- Joins a motor to the end of a joint drive's housing and holds the thrust bearings of the ball screw that the motor turns.
- Datum: the housing's end face, on the screw's axis; heights go toward the motor.
- Housing: a 22 mm recess, 2.5 mm deep, round the axis. M4 threads at (±18.5, ±8.5) mm. A 7 mm hole at (20, 0) for the motor's leads.
- Screw: a 14.4 mm collar that ends at 2 mm height and carries the inner rings.
- Bearings: two, each 10 x 26 x 8 mm, stacked from there. A separate cap presses on them from above, on the same four screws.
- Motor can: 52 mm bore from 5 to 15 mm height, where its shoulder sits on the mount, with 3.4 mm radial holes at 10 mm height, at 60, 180 and 300 degrees.
- Thrust up to 4.2 kN either way. Motor and screw must run true to each other.
- 400 a year.

The body is round about one axis, so I turn it from 7075-T6. The bearing seat and the 51.94 mm pilot for the can are cut in one set-up, which keeps motor and screw in line. A 21.94 mm spigot, 2 mm long, then centres the mount in the housing.

The 26 mm seat starts at 2 mm height, level with the screw's collar. Its shoulder, open to 21 mm, bears only on the outer ring: 4,200 N on 185 mm² is 23 MPa. The body ends at 15 mm while the bearings reach 18, so the cap presses on the rings and not on the mount. Thrust the other way goes through the cap into four M4 screws, about 1 kN each.

The bore under the bearings is 16 mm, 0.8 mm clear of the collar. The lead hole leaves 3.5 mm of wall to the bearing seat. Three radial M3 threads, 7 mm deep, hold the can. All the holes are drilled in a jig.

The model, in CadQuery:

```python
"""Motor mount."""

import math
import cadquery as cq

PITCH = {3: 0.5, 4: 0.7, 5: 0.8, 6: 1, 8: 1.25}
CLEARANCE = {3: 3.4, 4: 4.5, 5: 5.5, 6: 6.6}
LEAD_IN = 0.4
MOUNT_TOP = 15
MOUNT_D = 52
THRUST_SEAT = 2
MOUNT_BOLTS = [(x, y) for x in (-18.5, 18.5) for y in (-8.5, 8.5)]
PHASE_HOLE = 20
CAN_SCREW_Z = 10
CAN_SCREWS = [60, 180, 300]


def polar(r, angle):
    return r * math.cos(math.radians(angle)), r * math.sin(math.radians(angle))


def threaded(body, plane, m, depth):
    """Cuts a blind threaded hole, with the tap drill three pitches deeper."""
    return (
        body.copyWorkplane(cq.Workplane(plane))
        .pushPoints([(0, 0)])
        .cboreHole(m - PITCH[m], m, depth, depth + 3 * PITCH[m])
    )


r = MOUNT_D / 2 - 0.03
mount = (
    cq.Workplane("XZ")
    .polyline([(8, -2), (10.6, -2), (10.97, -1.6), (10.97, 0), (r, 0), (r, MOUNT_TOP - 0.5), (r - 0.5, MOUNT_TOP), (13.4, MOUNT_TOP), (13, MOUNT_TOP - LEAD_IN),
               (13, THRUST_SEAT), (10.5, THRUST_SEAT), (10.5, 1), (8, 1)])  # seat for two bearings 7000
    .close()
    .revolve(360, (0, 0, 0), (0, 1, 0))
)
mount = (
    mount.copyWorkplane(cq.Workplane("XY", origin=(0, 0, MOUNT_TOP)))
    .pushPoints(MOUNT_BOLTS)
    .hole(CLEARANCE[4])
)
mount = (
    mount.copyWorkplane(cq.Workplane("XY", origin=(0, 0, MOUNT_TOP)))
    .pushPoints([(PHASE_HOLE, 0)])
    .hole(7)
)
for angle in CAN_SCREWS:
    side = cq.Plane(origin=(*polar(MOUNT_D / 2, angle), CAN_SCREW_Z), xDir=(0, 0, 1), normal=(*polar(1, angle), 0))
    mount = threaded(mount, side, 3, 7)

result = mount
```
